Design the inner half of the left heel spur of a toy dinosaur's foot, 50,000 a year. Take the datum where the axis of the foot's 6.5 mm cross peg meets the heel's seam, 15.5 mm above the floor: the peg's tip stands 15.5 mm to the side, the foot's back wall ends 6 mm aft, and its opening reaches 7.8 mm up and down and 19.25 mm to the side. The outer half has a 5.4 mm post for a 2.6 x 8 screw at 38 mm aft and 1.5 mm down, whose tip lies 10 mm beyond the seam on that half's side; when the 1.4 kg toy rocks back, each heel takes 7 N upward at its far end, and it must not touch the floor otherwise.

One screw can close the heel if the foot does the holding. So this half has a tongue, 15 mm high and 19 mm to the side, that fills the foot's opening with about 0.3 mm to spare. A 6.8 mm hole in its side slips over the peg. Once the foot closes, the heel can't come out, and no screw carries its load.

Behind the tongue the spur widens to 24 mm. Its front face stands only 0.1 mm off the foot's back wall. When the toy rocks back on it, that face and the tongue bear on the foot and stop the heel from turning on the peg. The underside lies 2.5 mm above the floor. But the heel hangs loose, and sags until its front face meets the back wall 9 mm below the peg. If the face stood 0.3 mm off, the gap there would be 0.35 mm. The peg's hole adds 0.1 mm, so the far end, 46 mm aft, would drop 0.45 / 9 x 46 = 2.3 mm. That would leave about 0.2 mm, which moulding tolerances can use up, and the heel might drag on the floor. With the face 0.1 mm off, the gap there is 0.15 mm: the end sags 0.25 / 9 x 46 = 1.3 mm and stays over 1 mm clear. The outer half's designer is asked to set its front face 0.1 mm off the wall too, 0.2 mm further forward than 0.3 mm, so that the halves are flush at the seam.

It is a 1.8 mm ABS shell, moulded across the seam. The screw's well reaches 11 mm past the seam to the outer half's post, which can then stay short. The post sits 1 mm deep in a nest in the well's end, and so sets the two halves to each other.

The model, in CadQuery:

```python
"""Left heel inner. X runs aft, Y up from the floor, and Z to the toy's left.
The datum, where the peg's axis meets the seam, lies at (48, 15.5, 0). The half is drawn toward +Z, then mirrored to -Z, the inner side."""

import math
import cadquery as cq

WALL = 1.8
SEAM_DRAFT = 2.5
DRAFT = 0.6  # ribs, bosses and bores
LEAD_IN = 0.4  # chamfers on nests, pockets and pegs


def slope(degrees):
    return math.tan(math.radians(degrees))


def around(points):
    return zip([points[-1], *points[:-1]], points, [*points[1:], points[0]])


def moved_in(points, gap):
    """An anticlockwise outline with every side moved inward by gap."""
    out = []
    for before, here, after in around(points):
        a, b = (here - before).normalized(), (after - here).normalized()
        out.append(here + cq.Vector(-a.y - b.y, a.x + b.x, 0) * (gap / (1 + a.dot(b))))
    return out


def eased(points, roundings):
    """Spline poles for an outline: a rounded corner gets one more pole on each side."""
    out = []
    for (before, here, after), r in zip(around(points), roundings):
        step = lambda to: here + (to - here) * min(r / (to - here).Length, 0.36)
        out += [step(before), here, step(after)] if r else [here]
    return out


def ring(poles):
    """A closed wire of cubic arcs, one for each pole of an outline."""
    thirds = [(a + (b - a) * (1 / 3), b + (a - b) * (1 / 3)) for _, a, b in around(poles)]
    return cq.Wire.assembleEdges([
        cq.Edge.makeBezier([(before[1] + here[0]) * 0.5, *here, (here[1] + after[0]) * 0.5])
        for before, here, after in around(thirds)
    ])


def skin(width, shoulder, corners, start, inset=0.0):
    """A drafted wall from start, then a shoulder that is lofted in cubic patches to the flat of its side.
    inset moves the surface inward."""
    roundings = [c[4] for c in corners]
    lean = [c[5] for c in corners for _ in range(3 if c[4] else 1)]
    rim = eased([cq.Vector(c[0], c[1], 0) for c in corners], roundings)
    flat = moved_in(eased([cq.Vector(c[2], c[3], 0) for c in corners], roundings), inset / 2)
    low, high = width - shoulder, width - inset
    knee = low + 0.68 * (high - low)
    wall = lambda z: moved_in(rim, inset + z * slope(SEAM_DRAFT))
    lifted = lambda poles, z: [cq.Vector(p.x, p.y, z) for p in poles]
    nets = [
        lifted(wall(low), low),
        lifted(wall(knee), knee),
        lifted([p + (q - p) * k for p, q, k in zip(wall(knee), flat, lean)], high - 0.04 * (high - low)),
        lifted(flat, high),
    ]

    def section(t):
        s = 1 - t
        return ring([a * s**3 + b * (3 * s * s * t) + c * (3 * s * t * t) + d * t**3 for a, b, c, d in zip(*nets)])

    sections = [section(i / 16) for i in range(17)]
    lower = cq.Solid.makeLoft([ring(lifted(wall(start), start)), sections[0]], True)
    upper = cq.Solid.makeLoft(sections)
    # All faces but the two caps where the wall meets the shoulder
    faces = [f for f in lower.Faces() + upper.Faces() if abs(f.Center().z - low) > 1e-3]
    return cq.Workplane(obj=cq.Solid.makeSolid(cq.Shell.makeShell(faces)))


CLEAR_HOLE = 2.9
POST_MOST = 13
WELL_D, WELL_BORE, WELL_FLOOR = 8.4, 5.6, 1.6
NEST = 1  # a post's tip sits this deep in the well opposite, and sets the halves to each other
SEAT = NEST + WELL_FLOOR  # of a closing screw's head, from the seam
FAR = 60  # past the side of any shell

# The heel's front face stands 0.1 off the foot's back wall, at 54, so that its far end can't sag to the floor
HEEL_WIDTH = 24
HEEL = (HEEL_WIDTH, 6, ((54.1, 2.5, 58.5, 6.5, 4, 0.3), (97, 2.5, 93, 6.5, 4, 0.3), (97, 16, 93, 14, 4, 0.3), (75, 41, 73, 37, 5, 0.3), (63, 42, 67, 37.5, 4, 0.3),
    (60, 31, 64, 29, 0, 0.3), (54.1, 26, 58.5, 24, 4, 0.3)))
HEEL_TONGUE = (19, 4, ((41, 8, 44.5, 11.5, 4, 0.4), (64, 8, 60.5, 11.5, 4, 0.4), (64, 23, 60.5, 19.5, 4, 0.4), (41, 23, 44.5, 19.5, 4, 0.4)))
HEEL_PEG = (48, 15.5)
HEEL_PEG_D = 6.5
HEEL_SCREW = (86, 14)

# The half shell, run past the seam and trimmed flat there; the patches of its skin stay separate faces
below_seam = cq.Workplane("XY").box(100, 80, 5, centered=(True, True, False)).translate((70, 20, -5))
shell = (
    skin(*HEEL, start=-0.5)
    .union(skin(*HEEL_TONGUE, start=-0.5), clean=False)
    .cut(skin(*HEEL, start=-1, inset=WALL), clean=False)
    .cut(skin(*HEEL_TONGUE, start=-1, inset=WALL), clean=False)
    .cut(below_seam, clean=False)
)

# Posts are kept short, so a well reaches this far past the seam to meet its post
meeting = HEEL_WIDTH - POST_MOST
boss_l = meeting + HEEL_WIDTH - 1  # ends within the side wall
boss = cq.Workplane(obj=cq.Solid.makeCone(
    WELL_D / 2, WELL_D / 2 + boss_l * slope(DRAFT), boss_l, cq.Vector(*HEEL_SCREW, -meeting), cq.Vector(0, 0, 1)
))

# What is cored from the screw's well: the way for the head, the hole in the floor, and the nest for the post
seat = SEAT - meeting
under = seat - WELL_FLOOR
rim = under - NEST
mouth = WELL_BORE / 2
flare = mouth + LEAD_IN + 0.05
well_bore = (
    cq.Workplane("XZ", origin=(*HEEL_SCREW, 0))
    .polyline([
        (0, under - 2),
        (flare, under - 2),
        (flare, rim - 0.05),
        (mouth, rim + LEAD_IN),
        (mouth, under),
        (CLEAR_HOLE / 2, under),
        (CLEAR_HOLE / 2, seat),
        (WELL_BORE / 2, seat),
        (WELL_BORE / 2 + (FAR - seat) * slope(DRAFT), FAR),
        (0, FAR),
    ])
    .close()
    .revolve(360, (0, 0, 0), (0, 1, 0))
)

peg_hole = cq.Workplane("XY", origin=(*HEEL_PEG, 10)).circle((HEEL_PEG_D + 0.3) / 2).extrude(FAR - 10)

part = shell.union(boss, clean=False).cut(well_bore, clean=False).cut(peg_hole, clean=False)

result = part.mirror("XY")
```
